The lower body of an indoor carrier vehicle is a closed wall, made from two identical pieces. Heights are from the wall's lower edge.

- Outline over the outside: 840 x 500 mm with 80 mm corner radii, to match the body panels above.
- Height 98 mm. A flat floor panel, 2 mm thick, is welded inside at each end, flush with the top; these panels carry the wall.
- Bumpers wrap round both ends, up to 24 mm high, and run back along the sides to 306 mm from the vehicle's middle. The wall must clear them by 1 mm.
- The frame's base comes to 247.5 mm from the centre line on each side.
- It is a cover only: light knocks, and hands on its edges.
- 240 pieces a year, with no press tools.

Each piece takes in one long side, one end and two corners. Turned half round, the second piece closes the ring, so one blank serves for both, and the two seams lie where a flat end meets its corner, easy to weld.

DC01 sheet, 1.5 mm thick, rolls to the 80 mm corners on ordinary rolls. Its inner face is 248.5 mm from the centre line, 1 mm clear of the frame's base. The height is a plain 98 mm. At each end the lower 25 mm is cut away from 305 mm outward, which leaves 1 mm above the bumper and 1 mm behind its tip. These notches are laser cut in the flat blank, before rolling.

Hands can reach the edges, so they are broken by 0.3 mm, also in the flat. There are no screw holes, because the welded floor panels carry the wall.

The part in FreeCAD (millimetres):

```python
"""Skirt wall."""

import math

import FreeCAD as App
import Part
from FreeCAD import Vector

LENGTH, WIDTH, CORNER = 840, 500, 80
CLEAR = 22  # ground clearance
LEDGE_Z = 120
NOTCH_Y, NOTCH_Z = 305, 47  # the skirt's notch over each bumper
SKIN = 1.5
EDGE_BREAK, OPEN_RIM = 0.3, 200  # large sheets have their edges broken: the outline, and each opening with a rim longer than this
ARC_X = WIDTH / 2 - CORNER
ARC_Y = LENGTH / 2 - CORNER


def skin_line(inset):
    """The line of one skin, from the end of the wall round both corners."""
    x, y = WIDTH / 2 - inset, LENGTH / 2 - inset
    mid = (CORNER - inset) * math.sqrt(0.5)
    return [
        Part.LineSegment(Vector(ARC_X, -y, 0), Vector(-ARC_X, -y, 0)).toShape(),
        Part.Arc(Vector(-ARC_X, -y, 0), Vector(-ARC_X - mid, -ARC_Y - mid, 0), Vector(-x, -ARC_Y, 0)).toShape(),
        Part.LineSegment(Vector(-x, -ARC_Y, 0), Vector(-x, ARC_Y, 0)).toShape(),
        Part.Arc(Vector(-x, ARC_Y, 0), Vector(-ARC_X - mid, ARC_Y + mid, 0), Vector(-ARC_X, y, 0)).toShape(),
    ]


def half_wall():
    """One end, one side and two corners of the body's wall; two of them close the ring."""
    y = LENGTH / 2
    far_end = Part.LineSegment(Vector(-ARC_X, y, 0), Vector(-ARC_X, y - SKIN, 0)).toShape()
    near_end = Part.LineSegment(Vector(ARC_X, -y + SKIN, 0), Vector(ARC_X, -y, 0)).toShape()
    return Part.Face(Part.Wire(skin_line(0) + [far_end] + skin_line(SKIN)[::-1] + [near_end]))


def cut_edges(sheet, t):
    """Where the cuts through a sheet of thickness t meet its two skins; holes that a screw or a fitting covers are left out."""
    skins = [face for face in sheet.Faces if 2 * face.Area > t * sum(edge.Length for edge in face.Edges)]
    rims = [rim for skin in skins for rim in skin.Wires if rim.isSame(skin.OuterWire) or rim.Length > OPEN_RIM]
    edges = [edge for rim in rims for edge in rim.Edges]
    return [edge for edge in edges if sum(edge.isSame(other) for other in edges) == 1]  # two skin faces share the start of a bend


as_cut = False

wall = half_wall().extrude(Vector(0, 0, LEDGE_Z - CLEAR))
for y in (NOTCH_Y, -NOTCH_Y - 2 * CORNER):  # room for the bumpers
    wall = wall.cut(Part.makeBox(WIDTH + 2, 2 * CORNER, NOTCH_Z - CLEAR, Vector(-WIDTH / 2 - 1, y, 0)))
if not as_cut:
    wall = wall.makeChamfer(EDGE_BREAK, cut_edges(wall, SKIN))

result = wall
Part.show(result)
```
